- Presses a bare 125 µm glass fibre into a V-groove when a lid is shut. Two per machine, 40,000 a year.
- Datum: fibre axis, z up. The foot's axis is 4.6 mm from an electric arc.
- The groove block runs from 3 to 7 mm off the arc. A horn 1.2 mm high stands on its last 0.9 mm. While working, the block shifts up to 0.4 mm sideways and up or down.
- The foot slides in a guide in the lid: bore 3.25 mm at z = 10.5, narrowing to 3.15 mm at z = 5.5.
- A spring, 3.6 mm outside and 3.1 mm inside, pushes it down with 0.35 N when 5.1 mm long. Its upper end bears on the lid at z = 17.4.
- With the lid open the foot must stay in its guide and reach at least 0.5 mm lower.

So near an arc the foot must stand heat and not conduct. Glass-filled PPS does both, and a piece this small moulds well.

The tip is 1.8 mm across. That still covers the fibre when the groove shifts 0.4 mm, and leaves about 0.6 mm to the horn. Above it the shank widens to 3 mm, which runs in the guide with roughly 0.27 mm of play, enough not to stick.

A collar 4.6 mm across does two jobs. Its top, at z = 12.3, is the spring's seat and gives the 5.1 mm length. Its underside is 0.8 mm above the guide, so with the lid open the foot drops 0.8 mm and is caught.

A 2.6 mm stem centres the spring and ends 1.2 mm below the lid, which leaves room to rise. Shank and stem both taper away from the collar, where the mould parts.

CAD program (FreeCAD, mm):

```python
"""Presser foot."""

import FreeCAD as App
import Part
from FreeCAD import Vector

FOOT_COLLAR = (11.3, 12.3)

# (radius, z) points, revolved about z
points = [
    (0, 0),
    (0.9, 0),
    (1, 1.8),
    (1.4, 3),
    (1.5, FOOT_COLLAR[0]),
    (2.3, FOOT_COLLAR[0]),
    (2.3, FOOT_COLLAR[1]),
    (1.3, FOOT_COLLAR[1]),
    (1.2, 16.2),
    (0, 16.2),
]
profile = Part.makePolygon([Vector(r, 0, z) for r, z in points + points[:1]])
result = Part.Face(profile).revolve(Vector(0, 0, 0), Vector(0, 0, 1), 360)

Part.show(result)
```
